The front of a vacuum chamber's door, an aluminium plate 280 mm square, needs a clean cover over its two pivot lugs and their sunk screws; 100 a year. Measured from the door's centre, the flat front reaches ±132 mm, with corners of 1 mm radius, before an 8 mm bevel begins; the lugs, 20 mm wide and flush with that front, run on through the bevel to the top and bottom edges at ±140 mm. A viewport ring 150 mm across is clamped directly to the door at the centre and must keep its metal contact, and M3 threads wait at ±120 mm across and ±112 mm up; the cover carries no load, but is seen and touched daily and warms with the door to about 60 °C.

The cover hides the lugs and must leave the viewport ring seated on the door itself. I laser cut it from 2 mm aluminium 5052-H32, deburr it, as hands touch its edges, and anodise it bright. Being aluminium, it grows with the door when that warms, so its screws aren't strained.

The outline is a 264 mm square with 1 mm corners, which is exactly the door's flat front, so the bevel stays visible as a frame. A square alone would leave the lugs' ends bare where they cross the bevel. Two tongues, 20 mm wide like the lugs, therefore run 8 mm further, to the door's top and bottom edges.

The central hole is 151 mm. That leaves 0.5 mm round the viewport ring, so the plate can't get under it and lift it off the door. Four 3.4 mm holes take the M3 screws. With no load to carry, the plate stays flat and needs no folds.

The part in FreeCAD (millimetres):

```python
"""Face plate."""

import FreeCAD as App
import Part
from FreeCAD import Vector

CENTRE = [(0, 0)]
BOTH = (-1, 1)
M3 = 3
CLEAR = {M3: 3.4}
SHEET_GAP = 0.5
WIDTH = 600
DOOR = 280
DOOR_R = 9
DOOR_BEVEL = 8
LUG_W = 20
FACE, FACE_T, FACE_SCREWS = DOOR - 2 * DOOR_BEVEL, 2, (240, 224)
RING_D = 150


def corners(w, h, middle=(0, 0)):
    return [(middle[0] + i * w / 2, middle[1] + j * h / 2) for i in BOTH for j in BOTH]


def discs(d, places=CENTRE):
    return Part.makeCompound(
        [Part.Face(Part.Wire(Part.makeCircle(d / 2, Vector(x, y, 0)))) for x, y in places]
    )


def pierce(part, sketch):
    """Cuts the sketch right through the piece that is being built."""
    return part.cut(sketch.translated(Vector(0, 0, -WIDTH)).extrude(Vector(0, 0, 2 * WIDTH)))


def make_face_plate():
    plate = Part.makeBox(FACE, FACE, FACE_T, Vector(-FACE / 2, -FACE / 2, 0))
    upright = [e for e in plate.Edges if e.BoundBox.ZLength > FACE_T / 2]
    plate = plate.makeFillet(DOOR_R - DOOR_BEVEL, upright)
    lugs = Part.makeBox(LUG_W, DOOR, FACE_T, Vector(-LUG_W / 2, -DOOR / 2, 0))
    part = plate.fuse(lugs).removeSplitter()
    part = pierce(part, discs(RING_D + 2 * SHEET_GAP))
    part = pierce(part, discs(CLEAR[M3], corners(*FACE_SCREWS)))
    return part


result = make_face_plate()
Part.show(result)
```
